Over the coil and lever of a precision balance goes a cover that keeps off draughts, dust and dropped screws. Origin: midway between its two fixing screws, on their seat; x toward the pan's centre, z up; mm.

- Seat: 10 wide in x, 50 long in y, with M4 threads at y ±17.
- Cover from x −67 to at least x 65.
- Lever screws stand out to y 36.2 at z −16.5 and move with the lever; keep 1 clear.
- Two trim screws at x 11.5, y ±19, with heads 7 across that end 0.4 above the seat. They are turned from above with the cover on.
- Moving parts: a yoke beyond x 79; a frame above z 5 at x −67 to −43, sinking 2.2.
- Cables run at y 41, z −33.
- It carries only its own weight. 2,000 a year.

The cover carries no load, so thin sheet with two bends is enough, and laser cutting needs no tool. I use 0.8 mm galvanised steel, which needs no painting.

It is 140 mm long, from x −67 to 73, which leaves 6 mm to the yoke. Outside it is 78 mm wide and inside 76.4 mm, so the longest lever screw keeps 2 mm. The side walls come down 30 mm, past the lever screws, and stop above the cables. The ends stay open.

The top lies flat on the seat and is held by two M4 screws in 4.5 mm holes. The heads of the trim screws rise into the sheet, so the access holes are 10 mm and leave them 1.5 mm all round. The top face is at z 0.8, and the frame above still clears it by 2 mm when it sinks.

CAD program (build123d, mm):

```python
"""Cell cover. Here x is counted from the pan's centre, so the brief's origin lies at x -99; y and z are the brief's."""

from build123d import *

CELL_BACK = -166
COLUMN = (-104, -94)
CELL_SCREW_Y = 17
TRIM_X = -87.5
TRIM_Y = 19
TRIM_ACCESS = 10
HOOD_T, HOOD_W, HOOD_H, HOOD_FRONT = 0.8, 78, 30, -26
SIDES = (-1, 1)
UP = (0, 0, 1)
DOWN = (0, 0, -1)
HOOD_SCREWS, TRIM_SCREWS = [(sum(COLUMN) / 2, s * CELL_SCREW_Y) for s in SIDES], [(TRIM_X, s * TRIM_Y) for s in SIDES]


def drill(points, way, d, depth):
    with Locations(*[seat(p, way) for p in points]):
        Cylinder(d / 2, depth, align=ON_END, mode=Mode.SUBTRACT)


def seat(point, way=UP):
    return Plane(point, z_dir=way).location


def at_z(places, z):
    return [(x, y, z) for x, y in places]


ON_END = (Align.CENTER, Align.CENTER, Align.MIN)


def bend(start, way, turn, width, thickness, flange):
    """A right-angle bend of inner radius one thickness, and its flange. start: the middle of the sheet's edge, on the inner face."""
    t = thickness
    with BuildSketch(Plane(start, way, Vector(way).cross(Vector(turn)))) as section:
        with Locations((0, t)):
            Circle(2 * t)
            Circle(t, mode=Mode.SUBTRACT)
            Rectangle(2 * t, 2 * t, align=(Align.MIN, Align.MAX), mode=Mode.INTERSECT)
        with Locations((t, t)):
            Rectangle(t, flange - t, align=Align.MIN)
    extrude(section.sketch, width / 2, both=True)


middle, length, flat = (CELL_BACK + HOOD_FRONT) / 2, HOOD_FRONT - CELL_BACK, HOOD_W - 4 * HOOD_T
with BuildPart() as cover:
    with Locations((middle, 0)):
        Box(length, flat, HOOD_T, align=ON_END)
    for s in SIDES:
        bend((middle, s * flat / 2, 0), (0, s, 0), DOWN, length, HOOD_T, HOOD_H)
    drill(at_z(HOOD_SCREWS, 0), UP, 4.5, HOOD_T)
    drill(at_z(TRIM_SCREWS, 0), UP, TRIM_ACCESS, HOOD_T)

result = cover.part
```
